Grippers bolt to this rotating end of a robot arm. Depths are measured inward from the tool face.

- Tool side: ISO 9409-1-40-4-M6, with 50 mm outside, 25 mm bore, four M6 and a 6 mm dowel on a 40 mm circle, the dowel midway between two threads.
- Crossed-roller bearing: 35 mm bore, depth 19 to 29; its inner ring, 43 mm outside, must be clamped.
- Reducer output at depth 29: six M4 on a 17 mm circle, a 10 mm pilot bore, and two 4 mm pins 26 mm apart, each midway between two of the M4 and in line with an M6 of the tool side.
- Lip seal on 50 mm, depth 12 to 17.
- Load: 20 kg making 39 N m; twisting peak 44 N m.
- A visible zero mark, to meet the wrist's: seen from the tool, a quarter turn clockwise from the dowel. 1,000 a year.

The seal needs a hard, smooth track, and users will drive screws in and out for years. I therefore turn it from 42CrMo4, tap it, harden and temper it to 45 HRC, finish every fit after that, and blacken it last. The tool face and the 25 mm bore are finished in one holding. The flange is then held by these two while pilot, bearing seat, the shoulder that meets the bearing's ring, and seal track are ground in a second, so the tool face turns true with the reducer.

Behind the 50 mm head a 43 mm step, 1 mm high, presses on the bearing's inner ring only. The 35 mm seat is 0.15 mm shorter than the ring, so the six M4 screws clamp the ring and not the flange. Their heads sit in the 25 mm bore, which is 19 mm deep and ends in a floor that is closed but for the screws. Thread locker on them, and liquid gasket in the 0.15 mm gap, keep the grease in.

Screws on so small a circle shouldn't carry the twist. The two pins do: 44 / (2 × 0.013) = 1,700 N each. A 10 mm spigot centres the reducer, and a short groove at the rim marks zero.

CAD program (build123d, mm):

```python
"""Tool flange. The tool face lies at z = 105 and looks along +z, so a depth d in the brief is z = 105 - d; z = 0 is the wrist's centre."""

import math
from collections import namedtuple
from build123d import *

FLANGE_REACH = 105
SNUG = 0.01  # mean play of a pilot that centres a strain wave gear: JS6 on h6
NIP = 0.15  # a clamping face stands off by this much, so that its screws load the ring
LEAD_IN = 0.5
DRILL_POINT = 140
PITCH = {3: 0.5, 4: 0.7, 5: 0.8, 6: 1.0, 8: 1.25, 10: 1.5, 12: 1.75, 16: 2.0}
CLEAR = {3: 3.4, 4: 4.5, 5: 5.5, 6: 6.6, 8: 9, 10: 11, 12: 13.5, 16: 18}
CAP_HEAD = {3: 5.5, 4: 7, 5: 8.5, 6: 10, 8: 13, 10: 16, 12: 18, 16: 24}
WAYS = {"+X": (1, 0, 0), "-X": (-1, 0, 0), "+Y": (0, 1, 0), "-Y": (0, -1, 0), "+Z": (0, 0, 1), "-Z": (0, 0, -1)}
CUT = Mode.SUBTRACT
Bolts = namedtuple("Bolts", "circle count d start", defaults=(0,))


def facing(way, x=0, y=0, z=0):
    """A place on a face that looks that way."""
    return Plane((x, y, z), x_dir=WAYS["+Y" if "X" in way else "+X"], z_dir=WAYS[way]).location


def up(z):
    return Pos(0, 0, z)


def down(z):
    return facing("-Z", z=z)


def polar(r, angle):
    return r * math.cos(math.radians(angle)), r * math.sin(math.radians(angle))


def ring(place, bolts):
    return [place * Pos(*polar(bolts.circle / 2, bolts.start + 360 * k / bolts.count)) for k in range(bolts.count)]


def grid(place, w, h):
    """Four places on a rectangle, or two on a line."""
    return [place * Pos(u, v) for u in sorted({-w / 2, w / 2}) for v in sorted({-h / 2, h / 2})]


def closed(arcs):
    """The face inside arcs (start, middle, end) and corners (one point), joined by straight lines."""
    edges = []
    for this, following in zip(arcs, arcs[1:] + arcs[:1]):
        if len(this) == 3:
            edges.append(Edge.make_three_point_arc(*this))
        if (this[-1] - following[0]).length > 1e-6:
            edges.append(Edge.make_line(this[-1], following[0]))
    face = Face(Wire(edges))
    return face if face.normal_at().Z > 0 else closed([a[::-1] for a in arcs[::-1]])


def outline(*corners):
    """A polygon of corners (u, v) or (u, v, radius)."""
    points, arcs = [Vector(*c[:2]) for c in corners], []
    for k, (corner, p) in enumerate(zip(corners, points)):
        if len(corner) == 2 or not corner[2]:
            arcs.append([p])
            continue
        a, b = (points[k - 1] - p).normalized(), (points[(k + 1) % len(points)] - p).normalized()
        half, r = math.acos(a.dot(b)) / 2, corner[2]
        arcs.append([p + a * (r / math.tan(half)), p + (a + b).normalized() * (r / math.sin(half) - r), p + b * (r / math.tan(half))])
    return closed(arcs)


def span(u0, u1, v0, v1, r=0):
    return outline((u0, v0, r), (u1, v0, r), (u1, v1, r), (u0, v1, r))


def rect(w, h, r=0):
    return span(-w / 2, w / 2, -h / 2, h / 2, r)


def prism(face, z0, z1):
    """A sketch in (x, y), from z0 to z1."""
    return Solid.extrude(up(z0) * face, (0, 0, z1 - z0))


class Turned(namedtuple("Turned", "start outside inside edge", defaults=((), LEAD_IN))):
    """A stepped round piece along z: from start, each (diameter, end) outside and inside. Outer corners are chamfered."""

    @property
    def end(self):
        return self.outside[-1][1]

    def side(self, steps):
        starts = [self.start] + [end for _, end in steps]
        return [(d / 2, z) for (d, end), start in zip(steps, starts) for z in (start, end)]

    def profile(self):
        corners = self.side(self.outside) + self.side(self.inside or [(0, self.end)])[::-1]
        points = []
        for k, corner in enumerate(corners):
            p = Vector(*corner)
            a, b = Vector(*corners[k - 1]) - p, Vector(*corners[(k + 1) % len(corners)]) - p
            size = min(self.edge, 0.4 * a.length, 0.4 * b.length)
            points += [p + a.normalized() * size, p + b.normalized() * size] if size and p.X and b.cross(a).Z > 0 else [p]
        return [(round(p.X, 4), round(p.Y, 4)) for p in points]

    def solid(self):
        return revolved(*self.profile())


def revolved(*corners):
    """Corners (r, z) or (r, z, radius), turned about z."""
    return Solid.revolve(facing("-Y") * outline(*corners), 360, Axis.Z)


class Holes(namedtuple("Holes", "name places d depth kind sink through above fine", defaults=("drill", None, True, 0, None))):
    """Drilled, reamed or tapped holes. sink: a counterbore's (diameter, depth); above: metal over the place; fine: a pitch that isn't coarse."""

    @property
    def pitch(self):
        return self.fine or PITCH[self.d]

    @property
    def drill(self):
        return round(self.d - self.pitch, 1) if self.kind == "tap" else self.d - 0.2 * (self.kind == "ream")

    @property
    def drill_depth(self):
        return self.depth + (2.5 * self.pitch if self.kind == "tap" else 1.0 * (self.kind == "ream"))

    @property
    def heads(self):
        return [place * up(-self.sink[1] if self.sink else 0) for place in self.places]

    def solids(self):
        r, core = self.d / 2, self.drill / 2
        mouth = [(self.sink[0] / 2, self.above), (self.sink[0] / 2, -self.sink[1]), (r, -self.sink[1])] if self.sink else [(r, self.above)]
        tip = (0, -self.drill_depth - core / math.tan(math.radians(DRILL_POINT / 2)))
        end = [(0, -self.depth)] if self.through else [tip] if self.kind == "drill" else [(core, -self.depth), (core, -self.drill_depth), tip]
        hole = revolved((0, self.above), *mouth, (r, -self.depth), *end)
        return [place * hole for place in self.places]


def tapped(name, places, d, depth, through=False, sink=None, above=0, fine=None):
    return Holes(name, places, d, depth, "tap", sink, through, above, fine)


def cleared(name, places, d, depth, sunk=None, above=0):
    """Clearance holes for screws of size d; sunk: the depth of a counterbore for the head."""
    return Holes(name, places, CLEAR[d], depth, "drill", None if sunk is None else (math.ceil(CAP_HEAD[d] + 1), sunk), True, above)


class Pocket(namedtuple("Pocket", "name place w h r depth")):
    """A milled pocket or slot whose floor lies at the place."""

    def solids(self):
        return [self.place * prism(rect(self.w, self.h, self.r), 0, self.depth)]


def zero_mark(place, length=10, depth=1.5):
    """A groove along x. Two of them line up across a joint at its zero: that finds the motor's turn, and its encoder gives the rest"""
    return Pocket("zero mark", place * up(-depth), length, 3, 1.5, depth)


def machine(cuts):
    """Takes machined features off the part that is being built."""
    if cuts:
        add([solid for cut in cuts for solid in cut.solids()], mode=CUT)


FLANGE_BOLTS = Bolts(17, 6, 4)
FLANGE_BEARING = 76
FLANGE_PILOT = (10, 3)
FLANGE_PINS = grid(up(FLANGE_BEARING), 0, 26)  # diamond pins: their lands carry the twist's torque, and leave the centring to the pilot
TWIST_MARK = Rot(0, 0, -45)
TOOL_BOLTS, TOOL_DOWEL = Bolts(40, 4, 6), Pos(*polar(20, 45))
TOOL_FLANGE = Turned(FLANGE_BEARING - FLANGE_PILOT[1], [(FLANGE_PILOT[0] - SNUG, FLANGE_BEARING + NIP), (35 - SNUG, 86), (43, 87), (50, FLANGE_REACH)], [(0, 86), (25, FLANGE_REACH)])
TOOL_FLANGE_SCREWS = cleared("flexspline", ring(up(86), FLANGE_BOLTS), 4, 10 - NIP)
TOOL_FLANGE_CUTS = [TOOL_FLANGE_SCREWS, tapped("tool", ring(up(FLANGE_REACH), TOOL_BOLTS), 6, 11), Holes("dowel", [up(FLANGE_REACH) * TOOL_DOWEL], 6, 7, "ream", through=False),
                    Holes("drive pins", [p * down(NIP) for p in FLANGE_PINS], 4, 5.5, "ream", through=False), zero_mark(TWIST_MARK * Pos(27, 0, FLANGE_REACH), 6, 4)]
blank = TOOL_FLANGE.solid()
cuts = TOOL_FLANGE_CUTS

with BuildPart() as piece:
    add(blank)
    machine(cuts)

result = piece.part
```
